- Keeps spills and dust that pass a vehicle's deck seam away from the electrics below.
- The deck is two flat aluminium halves, 4 mm thick, that meet on the vehicle's centre line with a gap of 1 mm.
- Measured along the seam from the vehicle's middle, a beam touches the deck's underside up to 210 mm, and a ledge does so from 381 mm on. The seam is open between them. This is so at both ends of the vehicle, so each vehicle takes two strips.
- At least 5 mm is free under the deck.
- The deck comes off every month, one half at a time.
- No load. Dry hall, 5 to 40 °C, some oil and grease.
- Needed: 400 a year.

Only the stretch between beam and ledge is open, 171 mm long. A strip of 167 mm fills it and leaves 2 mm at each end, so it never gets caught under the deck and holds it up.

It is 24 mm wide and centred on the seam, so each deck half covers 11.5 mm of it. It is glued under one half only, and a vehicle's two strips go under the same half. The other half rests over it and lifts away freely each month; it comes off first and goes back last.

NBR stands the grease. At 2 mm thick the strip stays flat across the gap and fits the 5 mm below the deck. It is a plain rectangle with 2 mm corner radii, cut by laser from sheet, so it needs no moulding tool.

The strip alone holds back most dust but not a spill: nothing presses it against the unglued half, so liquid can creep through that 11.5 mm lap, and a hole of 2 x 1 mm stays open at each end. So waterproof tape, 50 mm wide, closes the whole seam from above and covers 24.5 mm of each deck half. It is pressed on to the degreased deck with the lift up and the vehicle switched off, as hands reach under the turntable, and cut flush at the deck's edges, so that no loose end catches on the turntable. Each month it is peeled off before the deck's screws are undone, and new tape goes on once the deck is screwed down again. The tape comes off a roll, so the model below is the strip only.

The part in CadQuery (millimetres):

```python
"""Deck seal."""

import cadquery as cq

SEAL_W, SEAL_T, SEAL_Y0, SEAL_Y1 = 24, 2, 212, 379  # closes the deck's seam over the electrics, below the waterproof tape

result = (
    cq.Workplane("XY", origin=(0, (SEAL_Y0 + SEAL_Y1) / 2, 0))
    .rect(SEAL_W, SEAL_Y1 - SEAL_Y0)
    .extrude(SEAL_T)
    .edges("|Z")
    .fillet(2)
)
```
